A small C-mount camera (1 inch x 32 thread, 6 mm deep, 65 g) looks down into an optical housing and must be brought to the focus of a 200 mm collimator. Focal lengths vary by about 1 percent, so the camera needs 2 mm of movement each way and a lock.

The housing has a vertical bore of 30 mm. At mid-setting the camera's front face is 2 mm above the housing's top, and a glass cube lies 21 mm below the top. An M3 set screw enters the bore from one side, 4 mm below the top. Stray light must be kept low. 60 a year.

The adjustment is made once, at assembly, so a plain sliding fit with a set screw is enough. A focusing thread would also turn the camera and its picture.

The sleeve is 29.95 mm across in the 30 mm bore and 17 mm long. At the highest setting 13 mm of it stay in the bore, so that play lets it tilt by 0.05/13, about 0.2 degrees. At mid-setting it ends 6 mm above the cube, so 4 mm remain when it is pushed down by 2. The set screw meets the sleeve at both ends of the adjustment.

Above the shoulder that seats the camera are a 1.5 mm relief and 3 mm of C-mount thread. Together they are 4.5 mm high and do not bottom in the camera's 6 mm. A 20 mm bore passes the light and leaves a 2.1 mm wall at the relief.

I turn it from 6061 bar, so that thread, shoulder and slide share an axis, and anodise it black.

The model, in CadQuery:

```python
"""Focus sleeve. z = 0 is the shoulder that seats the camera, 2 above the housing's top at mid-setting; z points up."""

import cadquery as cq

LEAD_IN = 0.3
RELIEF = 1.5
SLEEVE_D = 30
SLEEVE_L = 17
C_MOUNT = 25.4

sleeve_r = (SLEEVE_D - 0.05) / 2
relief_r = (C_MOUNT - 1.2) / 2
mount_r = C_MOUNT / 2
bore_r = 20 / 2
top = 4.5

part = (
    cq.Workplane("XZ")
    .polyline([
        (sleeve_r, -SLEEVE_L),
        (sleeve_r, 0),
        (relief_r, 0),
        (relief_r, RELIEF),
        (mount_r, RELIEF),
        (mount_r, top),
        (bore_r, top),
        (bore_r, -SLEEVE_L),
    ])
    .close()
    .revolve(360, (0, 0), (0, 1))
    # the corners that stand out: every rim but the two of the relief
    .edges("%CIRCLE")
    .filter(lambda e: abs(e.radius() - relief_r) > 0.01)
    .chamfer(LEAD_IN)
)

result = part
```
